We need a backing for the lower run of a tracked robot's rubber belt, so that a stone can't push the belt up into the hull. Measure x from the hull's middle, y from the spine's middle plane and z from the pulley axes. Seen from below, x runs to the right and y up the page; z counts upward.

- Spine: face at y = 10, with a groove 2 mm deep from z = -37.5 to -40.7.
- Side plate: face at y = 166, with a rebate 3 mm deep below z = -37.5.
- Two cross members, 8 mm thick, at x = ±50: undersides at z = -37.5, M3 threads at y = 45 and 135.
- A gear case fills the corner x < -141, y < 30. It has a 3 mm ledge at y = 27.
- Belt: toothed, y = 12 to 179, tooth tips at z = -41.1, running along x.

Stay within x = ±185, where groove and rebate run out. There is 7.4 mm free above where y < 30 and 8.4 mm farther out, but only 4 mm beyond x = ±140 where y > 146. Worst load: the whole tractor, 265 N, on one stone. Four a year, in dust.

The load has to cross 156 mm from spine to side plate, and the belt leaves room for only 3 mm of plate. So the stiffness goes upward, as ribs.

I mill the piece from aluminium plate. Seven ribs, 3.5 mm wide, stand 7 mm above the 3 mm plate. One rib alone, 10 mm deep in all, sees 265 × 156 / 4 = 10.3 N m over 58 mm³, or 177 MPa, and sags about 1 mm. 6061-T6 yields at 240 MPa and bears that. At y = 30 its top would rise by 0.4 mm and use up the 7.4 mm that are free. But the skin between the ribs bends with it: 10 mm on either side raise the section from 292 to 590 mm⁴, and the sag falls to 0.5 mm. The rib's top then rises to 7.5 mm in mid-span and to 7.2 mm at y = 30, and clears what lies above.

Between the ribs the plate is pocketed to a 1.5 mm skin, in bays no wider than 44 mm. It keeps its full 3 mm in 10 mm lands on the cross members, where four countersunk M3 screws hold it clear of the belt. The end ribs stop short of the gear cases, and one corner is notched for the case with the ledge.

Both ends have a 1.5 mm bevel, so that the belt's teeth run up instead of catching. The face is hard anodised against their rubbing.

CAD program (CadQuery, mm):

```python
"""Belly plate. Backs the belt's lower run, and bears the whole tractor on one stone. Its edges lie on spine, side plate and, at -X, the track gear case. Z = 0 is its upper face, 37.5 mm below the pulley axes, and Z points down"""

import cadquery as cq

SPINE_T = 20
SPINE_Y = SPINE_T / 2
SIDE_Y = 166
CASE_H = 20
CROSS_X = 50
SLIDE_L, SLIDE_T, SLIDE_Y, SLIDE_NOTCH, SLIDE_SCREW_Y = 370, 3, (8.3, 168.7), (45, 31), (45, 135)
BELLY_SKIN, BELLY_RIB, BELLY_RIBS_X, BELLY_LAND, BELLY_BEVEL = 1.5, (3.5, 7), (0, 92, 136, 181), 10, 1.5  # a rib's width and height
SLIDE_REBATE = 3
CLEAR = {3: 3.4, 4: 4.5, 5: 5.5, 6: 6.6}
COUNTERSINK = {3: 6.8, 4: 9, 5: 11.3, 6: 13.5}


def panel(x0, x1, y0, y1, height):
    return cq.Workplane().box(x1 - x0, y1 - y0, height, centered=False).translate((x0, y0, 0))


def belly_span(x):
    """From where to where a rib or a bay runs across the belly plate; the outer ones end at the gear cases."""
    outer = abs(x) > BELLY_RIBS_X[-2]
    return SPINE_Y + 3 + CASE_H * (outer and x < 0), SIDE_Y - 3 - CASE_H * outer


BELLY_RIBS = sorted({end * x for x in BELLY_RIBS_X for end in (-1, 1)})


def belly_bays():
    walls = sorted([(x, BELLY_RIB[0] / 2) for x in BELLY_RIBS] + [(end * CROSS_X, BELLY_LAND / 2) for end in (-1, 1)])
    return [
        panel(a + before, b - after, *belly_span((a + b) / 2), SLIDE_T - BELLY_SKIN).edges("|Z").fillet(6.5)
        for (a, before), (b, after) in zip(walls, walls[1:])
    ]


x, (near, far), notch, deep = SLIDE_L / 2, SLIDE_Y, SLIDE_NOTCH[0], SPINE_Y + CASE_H - SLIDE_REBATE + 0.3
plate = (
    cq.Workplane()
    .polyline([(-x, deep), (notch - x, deep), (notch - x, near), (x, near), (x, far), (-x, far)])
    .close()
    .extrude(SLIDE_T)
    .edges("|Z")
    .edges(cq.selectors.NearestToPointSelector((notch - x, deep, SLIDE_T / 2)))
    .fillet(6.5)
    .edges("|Z and (<X or >X)")
    .fillet(3)
)
for bay in belly_bays():
    plate = plate.cut(bay)
for at in BELLY_RIBS:
    rib = panel(at - BELLY_RIB[0] / 2, at + BELLY_RIB[0] / 2, *belly_span(at), BELLY_RIB[1])
    plate = plate.union(rib.translate((0, 0, -BELLY_RIB[1])))

# the belt's teeth run up a bevel at each end
bevels = cq.Workplane("XZ").pushPoints([(-x, SLIDE_T), (x, SLIDE_T)]).polygon(4, 2 * BELLY_BEVEL).extrude(-far)
plate = plate.cut(bevels)

result = (
    plate.faces(">Z")
    .workplane(origin=(0, 0, SLIDE_T))
    .pushPoints([(end * CROSS_X, y) for end in (-1, 1) for y in SLIDE_SCREW_Y])
    .cskHole(CLEAR[3], COUNTERSINK[3], 90)
)
```
